At nose and tail, a thin plastic shell round a drone's hub needs fixing to the hub's floor plate. Measure from the line where the shell's inside meets the plate's top.

- The shell rises from that line and leans 4° outward.
- An M3 screw comes through the shell from outside, 12.2 mm up the wall.
- An M3 screw comes up through the plate, 16 mm inward.
- Nobody can hold a nut inside once the hub is closed.
- Room: 30 mm wide, 32 mm inward and 20 mm high. A seal lies above.
- Load: vibration and knocks on the shell.
- Damp air with traces of farm chemicals.
- 1,000 a year.

Two faces at a fixed angle, each with one thread, make this a bent strip. It is laser-cut from 1.5 mm 5052-H32, which bends without cracking at a 1.5 mm inside radius, and then anodised against the damp.

The foot is 24 mm long and the leg 19 mm, both 14 mm wide. The leg is bent to 94° from the foot, so it lies flat on the leaning shell. At a plain right angle, the screw would pull the thin wall out of shape.

Sheet of 1.5 mm is too thin for a useful M3 thread. Each face therefore has a 4.2 mm hole for a self-clinching nut, pressed in from the inner side. Both screws then go in from outside with one key. The two holes are drilled after bending, so the bend can't shift them.

CAD program (OpenSCAD, mm):

```openscad
// Shell bracket.

$fn = 96;

CLINCH_HOLE = 4.2;
PLATE_GAP = 46;
SHELL_T = 2;
SHELL_DRAFT = 4;
SHELL_SCREW_Z = -11;
BRACKET_T = 1.5;
BRACKET_W = 14;
BRACKET_H = 19;
BRACKET_FOOT = 24;
BRACKET_BEND = 1.5;
BRACKET_SCREW = 16;

BRACKET_ANGLE = 90 - SHELL_DRAFT;
BRACKET_UP = (SHELL_SCREW_Z + PLATE_GAP / 2) / sin(BRACKET_ANGLE) + SHELL_T * tan(SHELL_DRAFT);  // to the shell's screw, along the leg

eps = 0.01;

function arc(centre, r, from, to, steps = 32) =
    [for (i = [0:steps]) let (a = from + (to - from) * i / steps) centre + r * [cos(a), sin(a)]];

// Side view of a strip on y = 0 whose outer faces meet at the origin: flat toward -x, then a leg at angle from +x.
module bent_strip(flat, leg, thickness, radius, angle) {
    outer = radius + thickness;
    centre = [-outer * tan(angle / 2), outer];
    tip = leg * [cos(angle), sin(angle)];
    polygon(concat(
        [[-flat, 0]],
        arc(centre, outer, -90, angle - 90),
        [tip, tip + thickness * [-sin(angle), cos(angle)]],
        arc(centre, radius, angle - 90, -90),
        [[-flat, thickness]]
    ));
}

module screw_hole() {
    translate([0, 0, -eps])
        cylinder(d = CLINCH_HOLE, h = BRACKET_T + 2 * eps);
}

module bracket() {
    difference() {
        rotate([90, 0, 90])
            linear_extrude(BRACKET_W, center = true)
                bent_strip(BRACKET_FOOT, BRACKET_H, BRACKET_T, BRACKET_BEND, BRACKET_ANGLE);
        // foot
        translate([0, -BRACKET_SCREW, 0])
            screw_hole();
        // leg
        rotate([BRACKET_ANGLE, 0, 0])
            translate([0, BRACKET_UP, 0])
                screw_hole();
    }
}

bracket();
```
